A lift-off cover for the key switch and battery isolator in the right flank of a cleaning robot.

- Datum: the outer face of the lower of two 6 mm steel pins in the pocket's floor, on which it seats. The other pin is 74 mm above, its face in the same upright plane.
- The flank's surface, which the cover continues, lies about 21 mm outside that plane at the lower pin, 20 mm at the upper one and 31 to 33 mm at the rear edge.
- The pocket's rear wall is 63 mm behind the pins. Its foot and top lie 44 mm below and 89 mm above the datum in front, and 32 below and 95 above at the rear. Forward of the pins, it runs out into the flank after about 85 mm at the top and 95 mm at the foot.
- The keys reach up to 12 mm outside the pins' plane.
- Opened by hand, without tools.
- The mould must open straight.
- 2,000 a year.

The cover has to match a curved flank, which at this volume means injection moulding. ABS suits a dry indoor cover that is handled often. The wall is 3 mm and follows the flank, so the inside stays clear of the keys.

Two posts reach inward to the pins' plane. Each ends in a pocket 6.05 mm across and 3 mm deep, into which a 6 × 3 mm magnet is glued. Magnets need no latch and no hinge, and the cover can't break off when it is knocked: it just falls away.

The posts are 8 mm across at the tip and cored to 5 mm, as deep as the cover's inner face, to avoid a thick lump behind the visible face. At the root their wall is 1.85 mm, 62% of the cover's 3 mm where about 60% is usual, and 1 mm is left round the magnet. Posts of 9.5 mm, with a core that stops 1 mm short of the inner face, would have 2.6 mm at the root, or 86%, and sink marks could show outside. The core is no wider than 5 mm, because the magnet rests on the 0.5 mm ledge round it. They point the way the mould opens, so no side core is needed.

The lower edge stops about 20 mm above the pocket's foot in front, which leaves room for a finger. At the rear a 1 mm seam remains. The gate is on the rear edge, out of sight.

CAD program (CadQuery, mm):

```python
"""Hatch right. Drawn where it sits in the machine: x points out of the flank, y to the rear, z up, and the brief's datum is at (250, -255, 522)."""

import math
import cadquery as cq

PANEL_WALL = 3
SEAM = 1
CHEEK_STATIONS = (-500, -320, -120)
CHEEK_ROWS = [  # z, and the half width at each station
    (180, 212, 292, 316), (228, 199, 282, 309), (275, 181, 269, 301), (330, 166, 259, 296), (450, 162, 254, 292), (600, 161, 251, 288),
    (750, 163, 249, 286), (850, 166, 248, 283), (940, 166, 243, 282), (995, 163, 230, 279), (1040, 168, 217, 257), (1090, 180, 205, 225), (1130, 170, 187, 199)]
HATCH_POCKET = [(246, 482, 5), (330, 499), (330, 630), (248, 608, 8)]
HATCH_REAR_Y, HATCH_FINGER = -192, 16
HATCH_MAGNETS, HATCH_STRIKE_X = [(-255, 522), (-255, 596)], 250  # y, z


def peg(point, way, diameter, length, draft=0):
    """A cylinder from point along way; it widens by draft degrees."""
    point, way = cq.Vector(*point), cq.Vector(*way)
    if not draft:
        return cq.Solid.makeCylinder(diameter / 2, length, point, way)
    return cq.Solid.makeCone(diameter / 2, diameter / 2 + length * math.tan(math.radians(draft)), length, point, way)


def meets(body, point, way):
    """Where a ray first meets the body."""
    start = cq.Vector(*point)
    ray = cq.Edge.makeLine(start, start + cq.Vector(*way) * 500)
    hits = [cq.Vector(*v.toTuple()) for v in ray.intersect(body).Vertices()]
    return min((h for h in hits if (h - start).Length > 1e-4), key=lambda h: (h - start).Length)


def eased(rows, count):
    """Rows at even heights, on curves through the given ones that never overshoot; with each, its slopes."""
    steps = [b[0] - a[0] for a, b in zip(rows, rows[1:])]
    rates = [[(v - u) / h for u, v in zip(a, b)] for a, b, h in zip(rows, rows[1:], steps)]
    slopes = [rates[0], *([2 * p * q / (p + q) if p * q > 0 else 0 for p, q in zip(a, b)] for a, b in zip(rates, rates[1:])), rates[-1]]
    for i in range(count):
        z = rows[0][0] + i * sum(steps) / (count - 1)
        k = min(sum(r[0] <= z for r in rows), len(steps)) - 1
        t, h, ends = (z - rows[k][0]) / steps[k], steps[k], list(zip(rows[k], rows[k + 1], slopes[k], slopes[k + 1]))
        yield ([(1 + 2 * t) * (1 - t) ** 2 * a + t * (1 - t) ** 2 * h * p + t * t * (3 - 2 * t) * b + t * t * (t - 1) * h * q for a, b, p, q in ends],
               [6 * t * (1 - t) * (b - a) / h + (1 - t) * (1 - 3 * t) * p + t * (3 * t - 2) * q for a, b, p, q in ends])


REARWARD = (0, 1, 0)


def cheek_body(wall):
    sections, (y0, y1, y2) = [], CHEEK_STATIONS
    for (z, *widths), (_, *leans) in eased(CHEEK_ROWS, 24):
        first, second = (widths[1] - widths[0]) / (y1 - y0), (widths[2] - widths[1]) / (y2 - y1)
        sweeps = (1.5 * first - second / 2, (first + second) / 2, 1.5 * second - first / 2)
        right = [cq.Vector(x - wall * math.hypot(1, lean, sweep), y, z) for x, y, lean, sweep in zip(widths, CHEEK_STATIONS, leans, sweeps)]
        left = [cq.Vector(-p.x, p.y, z) for p in reversed(right)]
        sections.append(cq.Wire.assembleEdges([
            cq.Edge.makeThreePointArc(*right), cq.Edge.makeLine(right[2], left[0]),
            cq.Edge.makeThreePointArc(*left), cq.Edge.makeLine(left[2], right[0])]))
    return cq.Solid.makeLoft(sections)


def hatch_edge():
    """Seen from the side: the hatch runs forward until its inside is about 1 mm off the pocket's floor, so that it seats on the pins alone."""
    (x0, z0, _), _, _, (x1, z1, _) = HATCH_POCKET
    inside = cheek_body(PANEL_WALL + 0.5)
    low, high = (round(meets(inside, (x - 3, -520, z), REARWARD).y) for x, z in ((x0, z0 + HATCH_FINGER), (x1, z1)))
    corners = [  # y, z, radius
        (low, z0 + HATCH_FINGER, 4), (HATCH_REAR_Y - SEAM, z0 + HATCH_FINGER + 9, 4), (HATCH_REAR_Y - SEAM, z1 + 8, 5), (high, z1 - 1, 8)]
    edge = cq.Workplane("YZ", origin=(200, 0, 0)).polyline([(y, z) for y, z, _ in corners]).close().extrude(150)
    for y, z, radius in corners:
        edge = edge.edges(cq.selectors.NearestToPointSelector((275, y, z))).fillet(radius)
    return edge


def make_hatch_right():
    inner, middle = cheek_body(PANEL_WALL), cheek_body(1.5)
    hatch = cq.Workplane(obj=cheek_body(0)).intersect(hatch_edge()).cut(inner)
    for y, z in HATCH_MAGNETS:  # posts for the magnets, slim and cored as deep as the wall's inner face, against sink marks
        tip = (HATCH_STRIKE_X, y, z)
        depth = meets(inner, tip, (1, 0, 0)).x - HATCH_STRIKE_X
        post = cq.Workplane(obj=peg(tip, (1, 0, 0), 8, depth + 8, 0.6)).intersect(middle)
        hatch = (
            hatch.union(post)
            .cut(peg(tip, (1, 0, 0), 5, depth, -0.5))
            .cut(peg(tip, (1, 0, 0), 6.05, 3))
        )
    return hatch


result = make_hatch_right()
```
